To let a cat toy turn when it backs, its right wheel needs a bush that drives it forward with up to 5.6 mN·m and lets it lag in reverse at under 1 mN·m. Measured along the axle from the toy's middle, the drum's end face is at 17.2 mm; the 3 mm axle becomes a hexagon of 2.5 mm across flats from 19.5 to 22.9 mm; the wheel's hub has a 5.6 mm bore from 19.4 to 22.9 mm, and a cap must seat on the bush at 22.95 mm without pinching the hub. Inside the hub, from 17.8 mm out, is a ring of 18 saw teeth with tips at 12.3 mm radius and roots at 13.1. It works in light grease at about 250 rpm; 100,000 a year.

Bearing, spacer and ratchet can be one acetal moulding, since acetal slides well and springs back.

Two arms, 0.8 mm thick and 1.5 mm wide, curve round opposite sides, each on a 2 mm spoke. Their noses reach 13.0 mm radius, 0.7 mm into the teeth. Forward, their square faces butt against the teeth with 5.6 / 12.7 / 2 = 0.22 N each.

In reverse the noses ride up and bend the arms by 0.7 mm. Over some 18 mm of free length the strain is 3 × 0.8 × 0.7 / (2 × 18²) = 0.3%, so they last. I expect a drag near 0.8 mN·m, still to be tested. Once dropped into the teeth, with no drive on them, they lie unstressed; forward drive loads each with its 0.22 N, and if the toy stops with the noses part-way up, they stay bent by up to 0.7 mm.

The 5.5 mm journal runs right through the hub and carries the cap. From the flange at 19.3 mm to its end it is 3.65 mm long, which leaves the hub 0.15 mm free. A hexagonal bore, 0.06 mm wider than the axle's, turns the bush.

The part in build123d (millimetres):

```python
"""Slip bush. A one-way bush. Forward, its two pawls butt against the right hub's teeth. Backward they click over them at under 1 mN m,
so the left wheel runs ahead and the toy turns. The arms lie unstressed once their noses have dropped into the teeth and nothing drives them.
Journal, flange and pawls, and the right cap's neck and foot, run in light silicone grease."""

from math import cos, radians, sin, tan
from build123d import *

DRAFT = 0.6
GATE_ROOM = 0.6  # between a gate's face and the next piece, for the vestige
POCKET_W = 22.9
CAP_FOOT_W = POCKET_W + 0.05
RATCHET_TEETH = 18
RATCHET_R = 13.1
DOG_R = 4.2
BUSH_W, JOURNAL_D, FLANGE_W, FLANGE_R = (17.4, CAP_FOOT_W), 5.5, (17.8, 19.3), 5.4  # the bush's ends, its journal and its flange
BUSH_RECESS_D = 4.5  # in the journal's end, for the cap's gate
PAWL_R, PAWL_T, PAWL_SWEEP, SPOKE_WIDE = 11.5, 0.8, 100, 2  # the slip bush's two arms
AXLE_D = 3
AXLE_HEX = 2.5
HEX_W = (19.5, POCKET_W)


def polar(r, angle):
    return r * cos(radians(angle)), r * sin(radians(angle))


def lean(height):
    return height * tan(radians(DRAFT))


def turned(*points):
    """A solid of revolution about Z through (r, z); a pair of points in place of one is an arc through the first to the second."""
    with BuildPart() as solid:
        with BuildSketch(Plane.XZ):
            with BuildLine():
                last = points[0]
                for p in (*points[1:], points[0]):
                    if isinstance(p[0], tuple):
                        ThreePointArc(last, *p)
                        last = p[1]
                    elif p != last:
                        Line(last, p)
                        last = p
            make_face()
        revolve(axis=Axis.Z)
    return solid.part


def peg(d, root, tip, at=(0, 0)):
    """A round boss or core pin, d across at its tip and drafted toward its root."""
    return Pos(*at) * turned((0, root), (d / 2 + lean(abs(tip - root)), root), (d / 2, tip), (0, tip))


def bore(d, z0, z1, lead=0.2):
    """A bore with a lead-in at z0."""
    way = 1 if z1 > z0 else -1
    return turned((0, z0), (d / 2 + lead, z0), (d / 2, z0 + way * lead), (d / 2, z1), (0, z1))


def axle_bush():
    """The bush without its arms: a thrust face toward the drum, a flange, a journal for the hub, and a bore that slides on the axle's hexagon.
    The journal runs through the hub as a spacer for the cap, so that flange and cap keep the wheel upright."""
    r = JOURNAL_D / 2
    with BuildPart() as bush:
        add(turned((0, BUSH_W[0]), (r, BUSH_W[0]), (r + 0.3, FLANGE_W[0]), (FLANGE_R, FLANGE_W[0]), (FLANGE_R, FLANGE_W[1]), (r, FLANGE_W[1]), (r, BUSH_W[1] - 0.1), (r - 0.1, BUSH_W[1]), (0, BUSH_W[1])))
        add(peg(BUSH_RECESS_D, BUSH_W[1], BUSH_W[1] - GATE_ROOM), mode=Mode.SUBTRACT)
        add(bore(AXLE_D + 0.06, BUSH_W[0], HEX_W[0], 0.3), mode=Mode.SUBTRACT)
        with BuildSketch(Plane.XY.offset(HEX_W[0])):
            RegularPolygon(AXLE_HEX / 2 + 0.03, 6, major_radius=False)
        extrude(amount=BUSH_W[1] - HEX_W[0], mode=Mode.SUBTRACT)
    return bush.part


outer, inner = PAWL_R + PAWL_T / 2, PAWL_R - PAWL_T / 2
with BuildPart() as bush:
    add(axle_bush())
    with BuildSketch() as pawl:
        with BuildLine():
            nib = Polyline(polar(inner, 0.3), polar(RATCHET_R - 0.1, 0.3), polar(RATCHET_R - 0.35, 3), polar(outer, 10))
            ThreePointArc(nib @ 1, polar(outer, PAWL_SWEEP / 2), polar(outer, PAWL_SWEEP + 10))
            spoke = Polyline(polar(outer, PAWL_SWEEP + 10), *[(Rot(0, 0, PAWL_SWEEP + 5) * Pos(DOG_R - 0.6, side * SPOKE_WIDE / 2)).position for side in (1, -1)], polar(inner, PAWL_SWEEP))
            ThreePointArc(spoke @ 1, polar(inner, PAWL_SWEEP / 2), nib @ 0)
        make_face()
        fillet(pawl.vertices().sort_by_distance(spoke @ 1)[0], PAWL_T)
    with BuildSketch(Plane.XY.offset(FLANGE_W[0])) as pawls:
        with PolarLocations(0, 2, -360 / RATCHET_TEETH):
            add(pawl.sketch)
    extrude(pawls.sketch, amount=FLANGE_W[1] - FLANGE_W[0], dir=(0, 0, 1))

result = bush.part
```
